A waste gutter hangs under a sheet metal floor in a lab instrument and has to be closed against it. Datum: the first drain's centre; x along the gutter.

- Channel top: 319.5 x 44 mm with 4 mm corners, from x -21 to 298.5. The gutter in it is 18 wide, from x -11 to 288.5.
- Four drain bushes, 14.08 outside, pass through at x 0, 92.5, 185 and 277.5.
- Ten M4 screws clamp the joint, at x -9 to 287 in steps of 74, y ±17.5. Nothing else holds floor and channel apart.
- The channel is PP. Its threads are 12 mm deep, and the screws reach 8.5 mm into them before the gasket is pressed.
- Mixed organic and aqueous waste, without pressure except when it backs up.
- The floor sheet above must stay dry.
- 200 a year.

Mixed solvents rule out ordinary rubbers, which some of them swell, so the gasket is expanded PTFE: soft enough to seal under ten M4 screws, and inert.

It covers the whole channel top and not just a rim round the gutter. That gives 13 mm of seal along each side, 6.25 mm of it between gutter and screw holes, and 10 mm at the ends, and puts all ten screws over gasket. It also keeps waste off the floor sheet above the open gutter. Plain expanded PTFE wouldn't: nothing presses its pores shut there, and organic solvent soaks through. So the sheet is a 1.5 mm grade with a core of solid PTFE between its soft faces, which liquid doesn't soak through.

The four bush holes are 13 mm, 1.08 under the shanks. A hole cut in soft sheet varies by 0.2 or so. At 14 mm, only 0.08 under, a bush could stand loose in it, and waste that backs up would pass it to the floor sheet; at 13 mm at least 0.88 is left. The sheet stretches by 8% round each shank, which its core bears without tearing. The channel is pushed on from below, so the lip turns down into the gutter, where rising waste presses it to the bush.

The thickness is 1.5 mm. The screw holes are 4.5 mm. It is cut from sheet with an oscillating knife on a vacuum table, as a router would tear the soft fibres. The holes come first, while the sheet is still whole and held down, those for the screws with a 4.5 mm punch. That needs no die.

The part in CadQuery (millimetres):

```python
"""Channel gasket. No solvent swells it. It covers the channel's whole top and grips the bushes, and its core of solid PTFE keeps the waste off the floor sheet.
Nothing else lies between floor and channel, so the ten screws bear on it alone; they have 3.5 of thread to spare.
The first drain's centre lies at x = 22 here, and the channel's top at z = 0."""

import cadquery as cq

CLEAR = {2.5: 2.9, 3: 3.4, 4: 4.5, 5: 5.5, 6: 6.6, 8: 9}
RACK_PITCH = 92.5
RACK_X = [-70.5 + k * RACK_PITCH for k in range(5)]
BUSH_HOLE = 13  # the drain bushes, 14.08 outside, stretch it
CHANNEL_W = 44
CHANNEL_RIM = 10
GUTTER_X = (RACK_X[1] - 11, RACK_X[4] + 11)
GASKET_T = 1.5
CHANNEL_SCREWS = [(13 + 74 * k, y) for k in range(5) for y in (-17.5, 17.5)]

gasket = (
    cq.Workplane("XY")
    .moveTo(sum(GUTTER_X) / 2, 0)
    .rect(GUTTER_X[1] - GUTTER_X[0] + 2 * CHANNEL_RIM, CHANNEL_W)
    .extrude(GASKET_T)
    .edges("|Z")
    .fillet(4)
    .faces(">Z")
    .workplane(origin=(0, 0, 0))
    .pushPoints([(x, 0) for x in RACK_X[1:]])
    .hole(BUSH_HOLE)
    .faces(">Z")
    .workplane(origin=(0, 0, 0))
    .pushPoints(CHANNEL_SCREWS)
    .hole(CLEAR[4])
)

result = gasket
```
